Close the front of a 324 mm torpedo-shaped survey vehicle over its sonars. Stations are mm aft of the nose tip; radii are from the hull axis.

A ring enters you from behind. It is 310.2 mm outside from station 385 to a 324 mm shoulder at 415, and 300 mm inside. It carries six M5 threads at station 400, at 30° from the top and every 60° on. Your skin must run smoothly into the shoulder.

Equipment starts at station 105 and reaches radius 94 there, 107 at 135, 122 at 186, 133 at 230, 145 at 300 and 152 at 371. A sonar 122 mm wide looks straight ahead through the tip; others look sideways and up. All must hear through you.

The nose floods, so there is no standing pressure at 600 m, but water must not stay trapped ahead of the ring. At 7.5 kn the flow presses with 7.6 kPa. Expect knocks against boats. Twelve a year.

Sound decides the material. It enters a plastic only up to the angle whose sine is the ratio of the sound speeds. For low-density polyethylene that is about 1,500/2,000, or 48° off square; stiffer polyethylene is faster and allows less.

So the tip is blunt: arcs of 56, 171 and 494 mm radius, then one that meets the hull tangentially. Out to 56 mm off the axis, sound going straight ahead meets the inner skin within 48°, which covers nearly all of the forward sonar's width.

Rotational moulding gives a hollow shape with an even 6 mm wall from a simple mould, which suits twelve a year. The wall clears the equipment and bends under a knock instead of cracking.

Six countersunk M5 holes at station 400 meet the ring's threads. The ring's smaller bore makes a dam, so two 10 mm holes at station 374, one near the bottom and one near the top, let water out and air in.

CAD program (build123d, mm):

```python
"""Nose dome. Free-flooding, and a window for the sonars behind it: sound passes low-density polyethylene up to 48 degrees off square."""

from dataclasses import dataclass
from build123d import *

HULL_D = 324
HULL_R = HULL_D / 2
DOME_L, DOME_ARCS = 415, ((56, 35), (171, 25), (494, 15))  # radius and turn of each arc from the tip; a last one runs out to the rim
DOME_WALL = 6
DOME_LAP = 30
JOINT_CLOCKS = range(30, 360, 60)
DOME_DRAIN, DOME_DRAIN_AT = (10, (190, 350)), (374, 161)  # for what stands ahead of the ring's lap: station, radius
METRIC = {3: (0.5, 3.4, 5.5), 4: (0.7, 4.5, 7), 5: (0.8, 5.5, 8.5), 6: (1, 6.6, 10), 8: (1.25, 9, 13), 12: (1.75, 13.5, 18), 16: (2, 17.5, 24)}
SUNK = 0.3  # how far a countersunk head lies under its face


def radial(x, clock, r):
    """A place that faces out from the hull axis. Clock 0 is up, 90 is port."""
    return Pos(x, 0, 0) * Rot(clock, 0, 0) * Pos(0, 0, r)


def outline(points, plane=Plane.XY):
    with BuildSketch(plane) as sketch:
        with BuildLine():
            Polyline(*points, close=True)
        make_face()
    return sketch.sketch


@dataclass
class Holes:
    """Like holes. Each place lies on the surface, its z pointing out of the work. A thread is drawn at its major diameter."""

    places: list
    d: float
    depth: float
    through: bool = False
    pitch: float = 0
    sink: float = 0
    counter: tuple = ()
    reamed: bool = False

    @property
    def drill_d(self):
        return round(self.d - self.pitch, 1)

    @property
    def drill_depth(self):
        return self.depth + (0 if self.through else 2 * self.pitch)

    def profile(self):
        r, core = self.d / 2, self.drill_d / 2
        if self.sink:
            mouth = [(1, self.sink / 2 + 1), (r - self.sink / 2, r)]
        elif self.counter:
            mouth = [(0.5, self.counter[0] / 2), (-self.counter[1], self.counter[0] / 2), (-self.counter[1], r)]
        else:
            mouth = [(0.5, r)]
        if self.through:
            return [(mouth[0][0], 0), *mouth, (-self.depth - 0.5, r), (-self.depth - 0.5, 0)]
        run_out = [(-self.depth, core), (-self.drill_depth, core)] if self.pitch else []
        return [(mouth[0][0], 0), *mouth, (-self.depth, r), *run_out, (-self.drill_depth - 0.6 * core, 0)]


def clearance(m, places, depth, sunk=False, counter=()):
    return Holes(places, METRIC[m][1], depth, True, sink=2.24 * m + 2 * SUNK if sunk else 0, counter=counter)


def drill(*patterns):
    """Cuts the holes in the piece being built."""
    for holes in patterns:
        bit = Solid.revolve(outline(holes.profile(), Plane.ZX).face(), 360, Axis.Z)
        with Locations(*holes.places):
            add(bit, mode=Mode.SUBTRACT)


DOME_SCREW_X = DOME_L - DOME_LAP / 2


def screw_ring(x, r=HULL_R, clocks=JOINT_CLOCKS):
    return [radial(x, clock, r) for clock in clocks]


def dome_line(inset=0):
    """Tangent arcs from the nose's tip to its rim, that far under its skin."""
    with BuildLine() as line:
        start, heading = (inset, 0), (0, 1)
        for radius, turn in DOME_ARCS:
            arc = JernArc(start, heading, radius - inset, -turn)
            start, heading = arc @ 1, arc % 1
        TangentArc(start, (DOME_L, HULL_R - inset), tangent=heading)
    return line.edges()


DOME_HOLES = [clearance(5, screw_ring(DOME_SCREW_X, HULL_R - 0.3), DOME_WALL + 1, sunk=True), Holes(screw_ring(*DOME_DRAIN_AT, DOME_DRAIN[1]), DOME_DRAIN[0], DOME_WALL + 1, True)]

with BuildPart() as dome:
    with BuildSketch(Plane.XZ):
        with BuildLine():
            add(dome_line() + dome_line(DOME_WALL))
            Line((0, 0), (DOME_WALL, 0))
            Line((DOME_L, HULL_R), (DOME_L, HULL_R - DOME_WALL))
        make_face()
    revolve(axis=Axis.X)
    drill(*DOME_HOLES)

result = dome.part
```
